Each end of the dock's right cover is a hollow plate: two thin white skins, 40 mm apart. It should lose less heat. Design the insulation that goes inside.

Seen from the lower corner at the closing edge, the plate's outline runs through (0, 0), (1,059, 0), (1,059, 491), (656, 828) and (0, 828) mm. Hexagon standoffs, 10 mm across flats, hold the skins apart. Their centres lie in from the edges by 18 mm at the closing edge, 22 at the bottom and 28 along the other three.

The insulation carries nothing, but the cover swings through 81 degrees several times a day, so it must not shift or rattle. Damp air gets in. It should add next to no mass, since the cover's drive lifts it. 24 a year.

Rigid closed-cell foam suits a damp cavity: it takes up little water and weighs almost nothing. A board 20 mm thick, at an assumed 0.035 W/mK, adds about 0.57 m²K/W. The other 20 mm of the cavity remains as an air gap.

The board is bonded flat to the outer skin, so it cannot move as the cover swings, and it needs no holes or fasteners.

Its outline is the plate's own, drawn in by 36 mm all round. The standoffs furthest in are centred at 28 mm and reach 5.8 mm further at their corners, to 33.8. The board passes them with 2 mm to spare and needs no notches. Corners are rounded to 10 mm. It is cut from flat board with a knife or a router; a laser would melt or char foam this thick, and could set it alight. The shape has no handed features, so the same piece serves the front and the rear plate.

The part in build123d (millimetres):

```python
"""Right end core. The origin is the cover's pivot; the plate's lower corner at the closing edge lies at (-809, 473)."""

import math
from itertools import pairwise
from build123d import *

LEFT, RIGHT = FRONT, REAR = BOTH = (-1, 1)
Z = Vector(0, 0, 1)
PIVOT_X = 822
FINGER_GAP = 26  # left between the metal of the shut covers: ISO 13854 asks for 25
SPLIT, SEAM, SKIRT = FINGER_GAP / 2 - PIVOT_X, 473, 250
END_OUTLINE = {LEFT: [(SKIRT, SEAM), (SKIRT, 911), (-656, 1222), (SPLIT, 1222), (SPLIT, SEAM)],  # slopes over the aircraft's nose
               RIGHT: [(SKIRT, SEAM), (SKIRT, 964), (-153, 1301), (SPLIT, 1301), (SPLIT, SEAM)]}  # stays high over its tail
END_FOAM = 20
END_FOAM_EDGE = 36


def mitre(before, point, after, first, second):
    """Where two edges meet once they are moved to their left by first and second."""
    a, b = (point - before).normalized(), (after - point).normalized()
    if first == second:
        return point + Z.cross(a + b) * first / (1 + a.dot(b))
    return point + (b * first - a * second) / a.cross(b).Z


def inset(outline, by):
    points = [Vector(p) for p in outline]
    by = by if isinstance(by, tuple) else (by,) * len(points)
    return [mitre(points[k - 1], p, points[(k + 1) % len(points)], by[k - 1], by[k]) for k, p in enumerate(points)]


def rounded(outline, radii=0):
    """A polygon with a radius at each corner."""
    points, runs = [Vector(p) for p in outline], []
    for k, (p, r) in enumerate(zip(points, radii if isinstance(radii, list) else [radii] * len(points))):
        a, b = (points[k - 1] - p).normalized(), (points[(k + 1) % len(points)] - p).normalized()
        half = math.radians(a.get_angle(b)) / 2
        runs.append((p + a * r / math.tan(half), p + (a + b).normalized() * (r / math.sin(half) - r), p + b * r / math.tan(half)) if r else (p,))
    edges = []
    for before, run in pairwise([runs[-1], *runs]):
        if before[-1] != run[0]:
            edges.append(Edge.make_line(before[-1], run[0]))
        if len(run) > 1:
            edges.append(Edge.make_three_point_arc(*run))
    return Face(Wire(edges))


side = RIGHT

with BuildPart() as core:
    extrude(rounded(inset(END_OUTLINE[side], END_FOAM_EDGE), 10), END_FOAM, dir=Z)

result = core.part
```
